- Carries the idler of a toothed belt on a tensioning slide, standing out from one side only.
- Datum: the slide's underside, which moves on a fixed plate. Heights count up from there.
- Slide: aluminium, 0 to 6 mm, with a 6 mm H7 hole through it.
- Two ball bearings, 5 x 11 x 5 mm, at 7 to 12 and 20 to 25 mm, with a loose sleeve between their inner rings. Inner rings are 6.9 mm across outside; outer rings start at 7.3 mm.
- The idler turns with the outer rings. It must clear the slide and stay put along the pin, and the bearings must come off for replacement.
- Belt centre at 16 mm. Side load 250 N all the time, about 350 N at the hardest starts.
- Dry, some dust from the belt.
- Two per robot, 1,000 a year.

A cantilevered pin is worst where it is thin and close to its root. Here that is the 5 mm journal at 7 mm height, 9 mm from the belt's centre: 350 N x 9 mm = 3150 N mm, or 258 MPa. Plain free-cutting stainless would be near its yield, so I take 42CrMo4, hardened and tempered. The shape is round throughout and is turned.

The foot is 6.03 mm, a press fit in the 6 mm H7 hole, with a tapered lead. It ends 0.2 mm above the slide's underside, so it never scrapes on the plate below.

A collar 6.8 mm across and 1 mm high sets the lower bearing at 7 mm. It is smaller than the 6.9 mm inner ring, so it cannot rub on the outer one.

The journal is 4.99 mm, a sliding fit for the bearings. Just above them a groove, 3.2 mm across and 0.7 mm wide, takes a retaining clip that comes off by hand tool. The end is chamfered 0.4 mm.

The model, in FreeCAD:

```python
"""Idler pin. The slide's underside lies at z = MOUNT_T = 5, so each z here is 5 mm more than the height above that face."""

import FreeCAD as App
import Part
from FreeCAD import Vector

BELT_Z = 21
MOUNT_T = 5
SLIDE_T = 6
PULLEY_LOW, PULLEY_TOP = BELT_Z - 9, BELT_Z + 9


def turned(profile):
    """Revolves a profile of (radius, z) about z."""
    points = [Vector(r, 0, z) for r, z in profile]
    face = Part.Face(Part.makePolygon(points + points[:1]))
    return face.revolve(Vector(0, 0, 0), Vector(0, 0, 1), 360)


PIN_SEAT, PIN_COLLAR, PIN_D, PIN_GROOVE, PIN_TOP = 6, 6.8, 4.99, 3.2, PULLEY_TOP + 2.2  # g6 in the bearings 685
IDLER_PIN = [(0, MOUNT_T + 0.2), (PIN_SEAT / 2 - 0.3, MOUNT_T + 0.2), (PIN_SEAT / 2 + 0.015, MOUNT_T + 0.8), (PIN_SEAT / 2 + 0.015, MOUNT_T + SLIDE_T), (PIN_COLLAR / 2, MOUNT_T + SLIDE_T), (PIN_COLLAR / 2, PULLEY_LOW),
             (PIN_D / 2, PULLEY_LOW), (PIN_D / 2, PULLEY_TOP + 0.05), (PIN_GROOVE / 2, PULLEY_TOP + 0.05), (PIN_GROOVE / 2, PULLEY_TOP + 0.75), (PIN_D / 2, PULLEY_TOP + 0.75),
             (PIN_D / 2, PIN_TOP - 0.4), (PIN_D / 2 - 0.4, PIN_TOP), (0, PIN_TOP)]


def make_idler_pin():
    return turned(IDLER_PIN)


result = make_idler_pin()
Part.show(result)
```
